A camera hangs beside a robot's end module and must keep its calibration. Design what holds it. Distances run outward from the module's flat face, heights from the camera's top face.

- Module: two M4 threads at ±7, height 26.5; two 3 mm dowels at ±9.5, height 19.5, standing out 4 mm; a cable hole of 12.5 mm at height 15.5.
- Camera: lens axis 35 out. M3 threads at ±8 on that line; one round 3 mm dowel hole and one slot at ±9.5, 26 out.
- Cover: two shells, clamped by M3 screws 22 out, at ±26.75.

The cover's hood leaves 27 mm across and 33 mm in height at the module.

A hand that leads the arm may push the cover's nose, 75 mm below the camera's top, with 400 N sideways or 150 N toward the module. Yearly need: 1,000.

An angle of thick sheet does this with one bend. It is laser-cut from 4.76 mm S355, bent at 7 mm radius and zinc plated. The cable hole reaches 2.5 mm into the bend, so it is drilled after bending, which would otherwise pull it out of shape. Holes that set the camera's position are reamed after bending and plating, so neither the bend's scatter nor the zinc reaches them. The bend's angle, good to about 1°, still tilts the camera, so a new bracket needs a new calibration.

The leg and shelf are 26 mm wide. Two lugs on the shelf reach out to the cover's screws, so the shells hang on the bracket and not on the camera.

A sideways 400 N twists the shelf by 31 N m, about 180 MPa in shear, just inside what S355 bears. Pushed toward the module, the leg bears on its lower end: 150 × 86.8 / 60 = 217 MPa, against 355. Pulled outward it is weaker, at the dowels beside the cable hole, and about 140 N would bend it for good.

One module dowel sits in a round hole, the other in a short slot, so the pair locates without jamming. The camera's own two dowels are pressed into the shelf.

The part in CadQuery (millimetres):

```python
"""Camera bracket. x runs outward from the module's axis, with its flat face at x = 40; z = 0 is the camera's top face.
BRACKET_TOP, POD_SPLIT and the heights named _Z count from 40 mm above that face. The pod is the cover."""

import cadquery as cq

SNUG = 0.02  # play of the module's dowel across its slot
PRESS = 0.03  # the holes for the camera's pressed dowels are reamed so much under 3 mm
CLEARANCE = {2.5: 2.9, 3: 3.4, 4: 4.5, 5: 5.5, 6: 6.6, 10: 11}
POD_SPLIT = -40
FLUTE_X = 62
POD_SCREW, POD_SCREW_CIRCLE = 3, 53.5
LENS_X = 75
BRACKET_X, BRACKET_WIDTH, BRACKET_TOP, BRACKET_SHEET, BRACKET_BEND = 40, 26, -7.5, 4.76, 7
BRACKET_SCREW, BRACKET_SCREW_CIRCLE, BRACKET_SCREW_Z = 4, 14, -13.5
BRACKET_PIN, BRACKET_PIN_Y, BRACKET_PIN_Z, CAMERA_PIN_X = 3, 9.5, -20.5, 66  # two dowels at each end of the bracket keep the camera's calibration
PIN_SLOT = (0.5, BRACKET_PIN + SNUG)  # the second dowel of each pair slides in a slot: between its centres, and across
CAMERA_LEAD_D = 12.5
CAMERA_LEAD_Z = -24.5
CAMERA_SCREW, CAMERA_SCREW_CIRCLE = 3, 16


def bracket_sheet():
    """The folded sheet, with the ears for the pod's screws."""
    end, top = LENS_X + 5.5, BRACKET_TOP - POD_SPLIT
    inside = BRACKET_X + BRACKET_SHEET
    bend_x, bend_z = inside + BRACKET_BEND, BRACKET_SHEET + BRACKET_BEND
    ears = (
        cq.Workplane("XY")
        .center(FLUTE_X, 0)
        .slot2D(POD_SCREW_CIRCLE + 7.4, 7.4, 90)
        .extrude(BRACKET_SHEET)
    )
    return (
        cq.Workplane("XZ")
        .moveTo(end, 0)
        .lineTo(bend_x, 0)
        .tangentArcPoint((BRACKET_X, bend_z), relative=False)
        .lineTo(BRACKET_X, top)
        .lineTo(inside, top)
        .lineTo(inside, bend_z)
        .tangentArcPoint((bend_x, BRACKET_SHEET), relative=False)
        .lineTo(end, BRACKET_SHEET)
        .close()
        .extrude(BRACKET_WIDTH / 2, both=True)
        .edges("|X and >Z")
        .fillet(3)
        .union(ears)
    )


def make_camera_bracket():
    """Holds the camera and both shells of the pod. Its dowels bear 38 N m, from 400 N sideways at the pod's nose, when a hand leads the arm there."""
    screw_z, pin_z = BRACKET_SCREW_Z - POD_SPLIT, BRACKET_PIN_Z - POD_SPLIT
    leg_depth = BRACKET_SHEET + 2

    # the leg: camera lead, screws, and the reamed hole and the slot for the dowels
    bracket = (
        bracket_sheet()
        .copyWorkplane(cq.Workplane("YZ", origin=(BRACKET_X, 0, 0)))
        .pushPoints([(0, CAMERA_LEAD_Z - POD_SPLIT)])
        .circle(CAMERA_LEAD_D / 2)
        .cutBlind(leg_depth)
        .pushPoints([(side * BRACKET_SCREW_CIRCLE / 2, screw_z) for side in (1, -1)])
        .circle(CLEARANCE[BRACKET_SCREW] / 2)
        .cutBlind(leg_depth)
        .pushPoints([(BRACKET_PIN_Y, pin_z)])
        .circle(BRACKET_PIN / 2)
        .cutBlind(leg_depth)
        .pushPoints([(-BRACKET_PIN_Y, pin_z)])
        .slot2D(PIN_SLOT[0] + PIN_SLOT[1], PIN_SLOT[1])
        .cutBlind(leg_depth)
    )

    # the plate: screws of the pod and of the camera, and the camera's pressed dowels
    return (
        bracket
        .copyWorkplane(cq.Workplane("XY"))
        .pushPoints([(FLUTE_X, side * POD_SCREW_CIRCLE / 2) for side in (1, -1)])
        .circle(CLEARANCE[POD_SCREW] / 2)
        .cutBlind(BRACKET_SHEET + 1)
        .pushPoints([(LENS_X, side * CAMERA_SCREW_CIRCLE / 2) for side in (1, -1)])
        .circle(CLEARANCE[CAMERA_SCREW] / 2)
        .cutBlind(BRACKET_SHEET + 1)
        .pushPoints([(CAMERA_PIN_X, side * BRACKET_PIN_Y) for side in (1, -1)])
        .circle((BRACKET_PIN - PRESS) / 2)
        .cutBlind(BRACKET_SHEET + 1)
    )


result = make_camera_bracket()
```
